A 0.14 kg laser scanner stands in an open recess of a robot's sensor tower, and this part carries it while closing the dry space below against rain. The tower's walls are 2 mm sheet. Measured from the front wall's outer face, the scanner's centre lies 40 mm back; its foot is 62 mm square, with M4 screws on a 44 mm square, put in from above. A 1 mm rubber gasket, 56 mm square with a 36 mm opening, lies under the foot.

The front is 106 mm wide outside, with corners of 14 mm inside radius, and the side walls flare outward by 19° each. From 72 mm back the recess has a 2 mm floor, whose top lies 15 mm below the scanner's seat. Two leads of 4 and 5 mm come up under the scanner. Below, only a blind space remains once the tower is welded. 120 a year are wanted.

Shelf and step down to the floor are one folded piece, so the step needs no extra strip and no seam along its top edge. I laser-cut it from 2 mm 5052-H32, the walls' own thickness, which makes even welds easy.

The plan follows the front and side walls with 0.1 mm of play, so it drops in and its edges can be welded shut. At the back it folds down with 2 mm inside radius. The riser is 17 mm high: 15 mm for the step and 2 mm to cover the floor's edge. It reaches both side walls, because a gap at its ends would let rain in. The ends of fold and riser follow the slant of the walls, as the shelf's edges do. Square ends, as wide as the shelf is at the bend, would leave up to 1.5 mm at the back for the weld to fill; begun only 1 mm ahead of the bend, they would also stand 0.2 mm into the side walls, and the shelf would not drop in. The laser cuts square to the sheet, so after folding these ends are filed to the slant, by 0.7 mm at most.

Nobody can hold a nut below, so four 5.4 mm holes take blind M4 clinch nuts, which also keep water from following the threads. A 20 mm hole in the middle passes both leads. It lies within the gasket's opening. The foot alone would only cover it; the gasket, pressed down by the four screws, keeps the rain out.

The part in FreeCAD (millimetres):

```python
"""Lidar shelf. Its top, the scanner's seat, lies at z = 0; +y points back, and the front wall's outer face lies at y = -108."""

from math import sqrt

import FreeCAD as App
import Part
from FreeCAD import Vector

CLINCH = {3: (4.2,), 4: (5.4, 7.9, 11.2, 7.1), 5: (6.4, 8.7, 11.2, 7.1), 6: (8.7, 11, 14.3, 7.8)}  # blind clinch nuts: shank, body, length, thread
TOWER_T = 2
SPINE_HALF = 110
SPINE_FRONT = 55
NOSE_HALF, TOWER_FRONT, TOWER_R = 53, -108, 16
RECESS_LOW = 502
SHELF_Z = 517
SHELF_REAR = -36
PROW = [(-SPINE_HALF + 2, SPINE_FRONT - 0.7), (-NOSE_HALF, TOWER_FRONT), (NOSE_HALF, TOWER_FRONT), (SPINE_HALF - 2, SPINE_FRONT - 0.7)]
LIDAR_Y = -68
LIDAR_SCREW = 22
Z = Vector(0, 0, 1)


def drill(shape, d, points, way, depth):
    """Holes from the points along way."""
    return shape.cut([Part.makeCylinder(d / 2, depth, Vector(*p), way) for p in points])


def inset(line, t):
    """An open line of corners, moved t to its left."""
    ways = [(Vector(*b) - Vector(*a)).normalize() for a, b in zip(line, line[1:])]
    moved = []
    for p, u, v in zip(line, ways[:1] + ways, ways + ways[-1:]):
        q = Vector(*p) + Z.cross(u + v) * (t / (1 + u.dot(v)))
        moved.append((q.x, q.y))
    return moved


def bend(y, z, r):
    """A quarter arc about (y, z), from the riser to the shelf."""
    x, m = -SPINE_HALF, r / sqrt(2)
    return Part.Arc(Vector(x, y + r, z), Vector(x, y + m, z + m), Vector(x, y, z + r)).toShape()


LIDAR_SCREWS = [(x, y) for x in (-LIDAR_SCREW, LIDAR_SCREW) for y in (-LIDAR_SCREW, LIDAR_SCREW)]

low = RECESS_LOW - SHELF_Z - TOWER_T

# the sheet's section: riser, fold and shelf
outer = bend(SHELF_REAR - 2 * TOWER_T, -2 * TOWER_T, 2 * TOWER_T)
inner = bend(SHELF_REAR - 2 * TOWER_T, -2 * TOWER_T, TOWER_T)
shelf = Part.makePolygon([
    outer.Vertexes[-1].Point,
    Vector(-SPINE_HALF, TOWER_FRONT, 0),
    Vector(-SPINE_HALF, TOWER_FRONT, -TOWER_T),
    inner.Vertexes[-1].Point,
])
riser = Part.makePolygon([
    inner.Vertexes[0].Point,
    Vector(-SPINE_HALF, SHELF_REAR - TOWER_T, low),
    Vector(-SPINE_HALF, SHELF_REAR, low),
    outer.Vertexes[0].Point,
])
section = Part.Wire([outer] + shelf.Edges + [inner] + riser.Edges)
sheet = Part.Face(section).extrude(Vector(2 * SPINE_HALF, 0, 0))

# the plan trims shelf, fold and riser to the slanting walls
margin = TOWER_T + 0.1
corners = [Vector(x, y, low - TOWER_T) for x, y in inset(PROW, margin)]
plan = Part.Face(Part.makePolygon(corners + corners[:1])).extrude(Z * (2 * TOWER_T - low))
nose = [e for e in plan.Edges if e.BoundBox.ZLength > 1 and e.CenterOfMass.y < TOWER_FRONT + margin + 0.01]
plan = plan.makeFillet(TOWER_R - margin, nose)

part = sheet.common(plan)
part = drill(part, CLINCH[4][0], [(x, LIDAR_Y + y, 0) for x, y in LIDAR_SCREWS], -Z, TOWER_T)
part = drill(part, 20, [(0, LIDAR_Y, 0)], -Z, TOWER_T)

result = part.removeSplitter()
Part.show(result)
```
